A drone's plastic cover is held to its bottom plate at nose and tail, and this part is the anchor at each place. It stands on the plate, which has two 3.4 mm holes 149 mm from the craft's centre and 5.5 mm either side of the centre line; the cover's inner wall leans outward toward the bottom by 3 degrees, passes 163.3 mm from the centre at 5 mm above the plate, and there an M3 screw comes through square to the wall. Wind pulls up to 15 N at each anchor, the cover comes off often for service in damp, dusty fields, and 400 are needed a year.

The load is small; what matters is a thread that survives repeated service and a face that lies flat on the leaning wall. A piece of 20 × 10 mm 6061 bar gives both. It is sawn square at the back and at 3 degrees at the front, so the cover is drawn against a full face and does not distort.

The bar's 10 mm height puts the cover's screw at mid-height, 5 mm above the plate. That M3 hole is 9 mm deep and square to the sloping face. Two M3 holes run through from below, and two screws keep the block from turning. They sit 5.5 mm either side of the middle, and 14.3 mm behind the face, so the front thread ends before it reaches them. The block is about 20 mm long, which leaves some 6 mm of metal behind the lower screws' centres. Tumbling takes off the saw burrs.

The model, in CadQuery:

```python
"""Canopy block. Its face leans with the canopy's wall; the origin is the middle of that face."""

import math
import cadquery as cq

TAP_DEPTH = 9  # of blind M3 threads
PAD_R = 164
BODY_DRAFT = 3
SHELL = 1.6  # wall of canopy and skirt
CANOPY_SCREW_Z = -16.5
BLOCK_W, BLOCK_H, BLOCK_FROM = 20, 10, 143  # the blocks that take the canopy's screws
BLOCK_SCREWS = [(x, 149) for x in (-5.5, 5.5)]


def sin(a):
    return math.sin(math.radians(a))


def cos(a):
    return math.cos(math.radians(a))


def tan(a):
    return math.tan(math.radians(a))


BLOCK_FACE = PAD_R - CANOPY_SCREW_Z * tan(BODY_DRAFT) - SHELL / cos(BODY_DRAFT)

lean = BLOCK_H / 2 * tan(BODY_DRAFT)
top = cq.Workplane("XY", origin=(0, 0, BLOCK_H / 2))
face = cq.Workplane(cq.Plane((0, 0, 0), (1, 0, 0), (0, cos(BODY_DRAFT), sin(BODY_DRAFT))))

block = (
    cq.Workplane("YZ")
    .polyline([
        (BLOCK_FROM - BLOCK_FACE, -BLOCK_H / 2),
        (lean, -BLOCK_H / 2),
        (-lean, BLOCK_H / 2),
        (BLOCK_FROM - BLOCK_FACE, BLOCK_H / 2),
    ])
    .close()
    .extrude(BLOCK_W / 2, both=True)
)
block = block.cut(
    top.pushPoints([(x, y - BLOCK_FACE) for x, y in BLOCK_SCREWS]).circle(1.5).extrude(-BLOCK_H)  # M3
)
block = block.cut(face.circle(1.5).extrude(-TAP_DEPTH))  # M3

result = block
```
